A washer's tray rides on a round rod near one edge. Under the other edge it needs a foot that runs in a fixed rail and keeps the tray level.

- The rail is bare aluminium with a groove in its side, facing the foot: 6 mm high, 6 mm deep, its lower face 7 mm above the base plate.
- The tray's flat underside is 26 mm above the base plate. Two M3 screws come down through it, 14 mm apart along the travel, 7 mm from the rail's face.
- Load: up to 20 N down. Travel: 161 mm at 100 mm/s, without grease.
- The rod alone guides the tray sideways, so the foot must not.
- 200 are needed yearly.

Acetal runs dry on aluminium at low pressure and machines cleanly, so the whole foot is one milled piece with no separate pad.

The body is 12 mm wide, 24 mm long and 18.95 mm high. That puts its underside 0.05 mm above the groove's lower face, so the tray can roll only that far before it is carried. The tongue is 5.75 mm thick, which leaves 0.2 mm above it: enough to run freely, too little for the tray to tip visibly.

The tongue stands 6 mm out of the body. The body stays 1 mm from the rail, so 5 mm of tongue is engaged and 1 mm is free at its tip. The rod therefore does all the sideways guiding. Pressure is low, about 20 N on 118 mm², or 0.17 MPa. The two M3 threads are 9 mm deep, since plastic threads need length. The upright corners at the tongue's tip and the body's back are rounded to 2 mm for handling only, since the tip stays clear of the groove's back.

The model, in OpenSCAD:

```openscad
// Slider. z = 0 is the tray's underside, 26 mm above the base plate; y runs along the travel, and the tongue points to +x.
//
// ROD_Z and GROOVE_Z are heights above the base plate; BLOCK_TOP is the tray's height above the rod's axis.

$fn = 96;
eps = 0.01;

PITCH = 0.5;  // M3

ROD_Z = 12;
BLOCK_TOP = 14;
GROOVE_Z = 7;
GROOVE_H = 6;
GROOVE_DEPTH = 6;
SLIDER_W = 12;
SLIDER_L = 24;
SLIDER_PLAY = [0.05, 0.2];  // play under and over the tongue
SLIDER_H = ROD_Z + BLOCK_TOP - GROOVE_Z - SLIDER_PLAY[0];
TONGUE_Z = GROOVE_H - SLIDER_PLAY[0] - SLIDER_PLAY[1] - SLIDER_H;
SLIDER_SCREWS = [[0, -7, 0], [0, 7, 0]];
SCREW_D = 3;
SCREW_DEPTH = 9;

// A blind tapped hole, down from the origin; its pilot hole is drilled three pitches deeper.
module tapped_hole(d, depth, pitch) {
    translate([0, 0, -depth])
        cylinder(d = d, h = depth + eps);
    translate([0, 0, -depth - 3 * pitch])
        cylinder(d = d - pitch, h = depth + 3 * pitch + eps);
}

module rounded(w, h, r) {
    offset(r = r)
        offset(delta = -r)
            square([w, h], center = true);
}

difference() {
    translate([GROOVE_DEPTH / 2, 0, -SLIDER_H])
        linear_extrude(height = SLIDER_H)
            rounded(SLIDER_W + GROOVE_DEPTH, SLIDER_L, 2);

    translate([SLIDER_W / 2, -SLIDER_L / 2 - eps, TONGUE_Z])
        cube([GROOVE_DEPTH + eps, SLIDER_L + 2 * eps, -TONGUE_Z + eps]);

    for (p = SLIDER_SCREWS)
        translate(p)
            tapped_hole(SCREW_D, SCREW_DEPTH, PITCH);
}
```
